In a drone's camera gimbal, this arm hangs from the yaw motor and carries the roll motor. Measure from the point where the axes meet: x right, y back, z up. The yaw motor's rotor face is at z 33.5 and the roll motor's fixed face at y 32. Both are 16 mm across, with three M1.6 screws at radius 5 and a 4 mm hollow shaft. Cables up to 1.2 mm come out behind the roll shaft and must reach the yaw shaft from below. A plate from z 42 to 44.5 has a curved slot, 3.8 mm wide at radius 13 behind the yaw axis, that ends the yaw travel. Pegs on the rolling part, 11.5 mm from the roll axis, must meet this arm's sides 6 mm from its middle. Ahead of the roll motor, the moving parts sweep a 25 mm radius; a wall stands at y 43. A hard landing puts 1.5 N on the arm at the pitch axis. 100 a year.

The two motor faces stand at right angles, so the arm is an L: a 2.5 mm top under the yaw rotor and a 3 mm upright behind the roll motor. Both are 12 mm wide, which puts the upright's sides where the roll pegs need them. Each ends in a 16 mm disc to match its motor.

Strength is no issue. 1.5 N at 33.5 mm is 50 N mm, and even on the 7 x 3 mm left beside the upright's cable slot that is under 5 MPa. Flexing would show in the picture, though, so two 1.2 mm ribs brace the inside corner, one along each edge. The cables run between them, through a 5 x 4.4 mm slot in the upright at z 26.

The yaw stop is a 3 mm peg in the plate's slot. Below the plate it thickens to 5.5 mm, which still clears the motor by 2.25.

With peg, ribs and slot on different sides, I print it in PA12 powder, dyed black.

CAD program (build123d, mm):

```python
"""Yaw arm."""

import functools
import math
from build123d import *

UP = (Align.CENTER, Align.CENTER, Align.MIN)
CUT = Mode.SUBTRACT
FLIP = Rot(180, 0, 0)


def polar(radius, *angles):
    return [(radius * math.cos(math.radians(a)), radius * math.sin(math.radians(a))) for a in angles]


CLEAR = {1.6: 1.8, 2: 2.4, 2.5: 2.9, 3: 3.4}  # clearance holes by thread
GM_R, GM_LENGTH, GM_BORE, GM_SCREWS = 8, 8.5, 4, polar(5, 90, 210, 330)
ARM_T = 2.5
YOKE_Y = 21
YAW_ARM_Z = 31
YAW_ARM_HALF = 6
UPRIGHT_T = 3
UPRIGHT_Y = YOKE_Y + ARM_T + GM_LENGTH
PEG_D = 3
YAW_POST_D = 5.5
YAW_PEG_R = 13
LOOM_Z = YAW_ARM_Z - 5
DAMPER_Z = YAW_ARM_Z + ARM_T + GM_LENGTH
ROLL_MOTOR = Pos(0, UPRIGHT_Y, 0) * Rot(90, 0, 0)
YAW_MOTOR = Pos(0, 0, DAMPER_Z) * FLIP


def pillars(spots, d, z0, z1, mode=Mode.ADD):
    """Round bosses or holes along z, in the piece that is being built."""
    with Locations(*[(x, y, z0) for x, y in spots]):
        Cylinder(d / 2, z1 - z0, align=UP, mode=mode)


def rod(place, d, z0, z1, mode=Mode.ADD):
    """A round boss or hole along the z of a place."""
    with Locations(place * Pos(0, 0, z0)):
        Cylinder(d / 2, z1 - z0, align=UP, mode=mode)


def outline(corners, inset=0):
    """A sketch from its corners (x, y, radius), drawn in by inset."""
    with BuildSketch() as sketch:
        Polygon(*[corner[:2] for corner in corners], align=None)
        for x, y, *radius in corners:
            if any(radius):
                fillet(sketch.vertices().sort_by_distance((x, y, 0))[0], *radius)
        if inset:
            offset(amount=-inset, kind=Kind.INTERSECTION)
    return sketch.sketch


@functools.cache
def rounded(width, height, radius, x=0, y=0):
    with BuildSketch() as sketch:
        with Locations((x, y)):
            RectangleRounded(width, height, radius) if radius else Rectangle(width, height)
    return sketch.sketch


def motor_holes(face, z0, z1):
    rod(face, GM_BORE + 0.5, z0, z1, CUT)
    for spot in GM_SCREWS:
        rod(face * Pos(*spot), CLEAR[1.6], z0, z1, CUT)


back, top = UPRIGHT_Y + UPRIGHT_T, YAW_ARM_Z + ARM_T
with BuildPart() as arm:
    extrude(Plane.YZ * outline([(back, 0), (back, top, 6), (0, top), (0, YAW_ARM_Z), (UPRIGHT_Y, YAW_ARM_Z, 3), (UPRIGHT_Y, 0)]), YAW_ARM_HALF, both=True)
    for x in (-YAW_ARM_HALF, YAW_ARM_HALF - 1.2):  # side ribs, with the looms between them
        extrude(Plane.YZ.offset(x) * outline([(back - 1, 14), (back - 1, YAW_ARM_Z - 2), (UPRIGHT_Y - 2, top - 1), (8, top - 1), (8, YAW_ARM_Z), (UPRIGHT_Y - 3, YAW_ARM_Z - 4, 4), (UPRIGHT_Y, 14)]), 1.2)
    pillars([(0, 0)], 2 * GM_R, YAW_ARM_Z, top)
    rod(ROLL_MOTOR, 2 * GM_R, -UPRIGHT_T, 0)
    pillars([(0, YAW_PEG_R)], YAW_POST_D, top, DAMPER_Z - 0.8)
    pillars([(0, YAW_PEG_R)], PEG_D, top, DAMPER_Z + ARM_T)
    motor_holes(YAW_MOTOR, GM_LENGTH, GM_LENGTH + ARM_T)
    motor_holes(ROLL_MOTOR, -UPRIGHT_T, 0)
    extrude(Plane.XZ.offset(-back) * rounded(5, GM_BORE + 0.4, 1.4, 0, LOOM_Z), UPRIGHT_T + 1, mode=CUT)

result = arm.part
```
